One shaft links the motor, brake and strain wave reducer of a prosthetic elbow. Z = 0 is the motor-side face of the wave generator.

- Wave generator: 8 mm bore with a flat 3.3 mm from the axis, Z = 0 to 5.5, pressed on.
- Motor rotor: 16 mm bore, Z = -9.5 to -2.5, bonded.
- Two ball bearings, 4 mm bore, inner ring 5.6 mm outside: Z = -15 to -11 and Z = 23 to 27. The first locates the shaft; no shoulder may push on the second.
- Brake hub: 4.03 mm bore with a flat 1.5 mm from the axis, Z = -20.5 to -16, bonded.

The motor gives 0.3 N m at most and the brake holds 0.7 N m. Top speed is about 4,300 rpm. Between wave generator and far bearing the shaft passes a 9.4 mm bore. Make 60 a year.

Five fits have to run true over 47.5 mm, so this is a single piece, turned from both ends and then ground on its seats in line. I use 420 stainless, hardened so that the small bearing seats don't fret.

The bearing seats are 4.005 mm. A 5.4 mm shoulder stops the first bearing and stays inside its ring. At the far end the shoulder stands 0.3 mm short of the bearing, so an error in length can't force the two bearings against each other.

The rotor sits on 15.96 mm, with 0.04 mm for the bond, against an 18 mm collar. A 10 mm shoulder stops the wave generator, which presses on at 8.01 mm. Flats give both hubs a positive drive, so neither depends on its fit alone.

The weakest place is the brake's flat. Taken as a 3.5 mm round, it sees 16 x 700 / (π x 3.5³) = 83 MPa at 0.7 N m, which is little for hardened steel.

The model, in CadQuery:

```python
"""Rotor shaft. The motor-side face of the wave generator, Z = 0 in the brief, is at z = -3.5 here."""

import cadquery as cq

SPLINE_Z = (-4, 2)
CUP_END = 19.5
START = -24
CHAMFER = 0.2
# diameter, end, chamfered ends
ROTOR_SHAFT = [
    (4.005, -14.5, "<Z"),
    (5.4, -13, "<Z"),
    (15.96, -6, "<Z"),
    (18, -5, "<Z or >Z"),
    (10, -3.5, ">Z"),
    (8.01, SPLINE_Z[1], ">Z"),
    (5.4, CUP_END - 0.3, ">Z"),
    (4.005, 23.5, ">Z"),
]  # bearing seats k5
ROTOR_FLATS = [(1.5, -24, -19.5), (3.3, -3.5, SPLINE_Z[1])]  # height, from, to


shaft = cq.Workplane("XY")
start = START
for diameter, end, ends in ROTOR_SHAFT:
    step = (
        cq.Workplane("XY", origin=(0, 0, start))
        .circle(diameter / 2)
        .extrude(end - start)
        .faces(ends)
        .edges()
        .chamfer(CHAMFER)
    )
    shaft = step if start == START else shaft.union(step)
    start = end

for height, z0, z1 in ROTOR_FLATS:
    shaft = shaft.cut(
        cq.Workplane("XY")
        .box(6 - height, 12, z1 - z0, centered=(False, True, False))
        .translate((height, 0, z0))
    )

result = shaft
```
